- Joins the two swivels of an arm that carries a machine's control panel.
- The swivel axes are upright and 585 mm apart.
- Each swivel has a socket of 50.2 x 75.2 mm with corners of 6 mm radius, taller than wide, that runs from 60 to 120 mm from its axis.
- An M6 screw crosses each socket at half height, 104 mm from the axis.
- Two leads, 8 and 5 mm thick, must pass from swivel to swivel out of sight.
- Hanging load: 15 kg at the outer axis.
- Moved by hand, indoors; 20 a year.

The sockets ask for a 50 x 75 mm outside and the leads for a hollow inside, so I use aluminium box section. With 4 mm walls the hollow is 42 x 67 mm. The screws cross it at half height and leave 30 mm above and below them, ample for both leads.

Bending is worst at the mouth of the inner socket, 465 mm from the load: 147 N x 465 mm over a section modulus of 17,800 mm³, with the corners' rounding taken off, is 3.8 MPa. The outer end sinks about 0.1 mm from the beam's own bending, so the panel's steadiness will depend on the swivels.

The length is 585 - 2 x 60 = 465 mm, which fills both sockets to the bottom. One 6.6 mm hole near each end, 188.5 mm from the middle, goes through both side walls at half height, where the weight causes least stress. The beam is sawn, drilled and powder-coated, with the last 60 mm at each end masked: the sockets leave only 0.1 mm a side, and a coat of 0.06 to 0.1 mm could jam there.

CAD program (CadQuery, mm):

```python
"""Arm beam. The origin is at its middle, halfway between the swivel axes; x runs along it and z is up."""

import cadquery as cq


def pm(half, middle=0):
    """The two values that lie half to each side of the middle."""
    return (middle - half, middle + half)


CLEAR = {3: 3.4, 4: 4.5, 5: 5.5, 6: 6.6, 8: 9, 10: 11, 12: 13.5, 16: 17.5}
ARM_REACH = 585
SOCKET = (60, 120)
BEAM = (50, 75)
BEAM_WALL = 4
BEAM_R = 6
BEAM_SCREW_X = 104


w, h = BEAM
length = ARM_REACH - 2 * SOCKET[0]

bore = (
    cq.Workplane("XY")
    .box(length, w - 2 * BEAM_WALL, h - 2 * BEAM_WALL)
    .edges("|X")
    .fillet(BEAM_R - BEAM_WALL)
)

beam = (
    cq.Workplane("XY")
    .box(length, w, h)
    .edges("|X")
    .fillet(BEAM_R)
    .cut(bore)
    .faces("<Y")
    .workplane(origin=(0, 0, 0))
    .pushPoints([(x, 0) for x in pm(ARM_REACH / 2 - BEAM_SCREW_X)])
    .hole(CLEAR[6])
)

result = beam
```
